A robot's bumper hangs on four sprung guides. Each guide needs a fixed distance piece between the frame and the guide's screw, which also stops the bumper when it is pushed home.

Distances from the frame plate's front face:

- The bumper's steel bar, 4 mm thick, rests with its rear face at 91 mm. It must stop after 8 mm of travel.
- The bar has a hole of 8.8 mm and slides on a shoulder screw, 8 mm in diameter, whose M6 thread is 11 mm long.
- A coil spring of 17.8 mm inside diameter lies round the piece, from plate to bar.
- An M6 screw comes through the plate from behind and reaches 11 mm beyond its front face.
- Worst push: 500 N, possibly all on one guide.
- Splash water.

Make 8,000 a year, four per robot.

The bar must stop 8 mm short of its rest position at 91 mm, so the post is 83 mm long. Its front end is the stop.

The diameter has two limits. It must be well over the bar's 8.8 mm hole to catch the bar, and under the spring's 17.8 mm. A 16 mm bar leaves 0.9 mm all round, so it also keeps the spring straight.

At 500 N on one post the stress is only about 3 MPa over the tapped section. Strength doesn't choose the material; aluminium 6061-T6 is light, taps quickly and is anodised against splash water.

Stock bright bar needs no work on its outside. It is cut to length, chamfered 0.5 mm and tapped M6 at both ends. The threads are 13 mm deep, enough for both screws, and the two ends are alike, so it can't be fitted the wrong way round.

The part in build123d (millimetres):

```python
"""Bumper post."""

from build123d import *

BUMPER_BAR_Y = -313
BASE_FRONT = -218
BUMPER_GUIDE = 12
BUMPER_POST_D = 16
BUMPER_POST_L = BASE_FRONT - BUMPER_BAR_Y - BUMPER_GUIDE
LOW = (Align.CENTER, Align.CENTER, Align.MIN)
UP = Vector(0, 0, 1)
DOWN = Vector(0, 0, -1)
CUT = Mode.SUBTRACT


def rod(at, way, d, length, slope=0.0):
    """A cylinder or a cone that starts at a point."""
    plane = Plane(at, z_dir=way)
    return Solid.make_cone(d / 2, d / 2 + slope * length, length, plane) if slope else Solid.make_cylinder(d / 2, length, plane)


PITCH = {3: 0.5, 4: 0.7, 5: 0.8, 6: 1, 8: 1.25, 10: 1.5}


def blind(at, way, d, depth):
    """A thread of that depth, with the tap drill's hole three pitches deeper."""
    return rod(at, way, d, depth).fuse(rod(at, way, d - PITCH[d], depth + 3 * PITCH[d]))


d = BUMPER_POST_D
length = BUMPER_POST_L
thread = 6
depth = 13

with BuildPart() as post:
    Cylinder(d / 2, length, align=LOW)
    chamfer(post.edges(), 0.5)
    add([blind((0, 0, 0), UP, thread, depth), blind((0, 0, length), DOWN, thread, depth)], mode=CUT)

result = post.part
```
